Each of a clock's two bells stands off the drum on a support that also anchors the handle; 200,000 are needed a year, in a dry room and in full view. From the drum's outer surface, 46 from its axis, the wall is 0.5 thick with a 3.2 hole and an M3 flange nut 3.7 high behind it; the bell's crown, 0.8 thick with a 3.2 hole and a flat 7 across inside, starts at 19, and on it lie the handle's end, 1.04 thick, and an M3 cap nut threaded 3.6 deep. Lifting the clock puts 5 N on it at 29.5 degrees to its axis, with up to 165 N·mm at the top, and the hammer shakes it.

A slim steel part with a thread at each end is cold headed from C10C wire, with rolled threads and brass plating. The body, 19 long with its collar, is a hexagon 4.5 across flats, so a spanner can drive it into the nut.

A collar 6.6 across and 1 thick supports the crown inside its 7 mm flat. The upper stud is 4.9 long: crown and handle take 1.84, which leaves 3.06 in the cap nut, clear of its bottom. The lower stud is 6 long and passes right through the flange nut; a 3.0 step, 0.3 long at its root, centres it in the drum's hole.

If the upper stud took the whole moment at its thread core, 165 / 1.34 = 123 MPa, which headed steel bears easily.

The model, in CadQuery:

```python
"""Bell post."""

from math import copysign, cos, pi
import cadquery as cq

CASE_R = 46
STUD_D = 3
PITCH = 0.5
STUD_L = 6
STUD_TIP = 0.4
BLANK_R, STUD_PILOT = (STUD_D - 0.65 * PITCH) / 2, 0.3  # a full-size step centres each stud in the drum
BELL_TOP = 65.8
BELL_T = 0.8
SEAT_D, SEAT_H = 6.6, 1  # the post's collar under the bell
POST_AF, POST_L, POST_STUD = 4.5, BELL_TOP - BELL_T - CASE_R, 4.9


def turned(points):
    """A solid of revolution about z from corners (radius, z)."""
    return cq.Workplane("XZ").polyline(points).close().revolve(360, (0, 0, 0), (0, 1, 0))


def stud(z, length):
    """An M3 stud with a chamfered tip; its rolled thread starts one pitch from the shoulder at z."""
    r, tip, start = STUD_D / 2, z + length, z + copysign(PITCH, length)
    return turned([(0, z), (BLANK_R, z), (BLANK_R, start), (r, start), (r, tip - copysign(STUD_TIP, length)), (r - STUD_TIP, tip), (0, tip)])


def drum_stud():
    return cq.Workplane("XY").circle(STUD_D / 2).extrude(-STUD_PILOT).union(stud(-STUD_PILOT, STUD_PILOT - STUD_L))


post = (
    cq.Workplane("XY")
    .polygon(6, POST_AF / cos(pi / 6))
    .extrude(POST_L)
    .union(cq.Workplane("XY", origin=(0, 0, POST_L)).circle(SEAT_D / 2).extrude(-SEAT_H))
    .union(drum_stud())
    .union(stud(POST_L, POST_STUD))
)

result = post
```
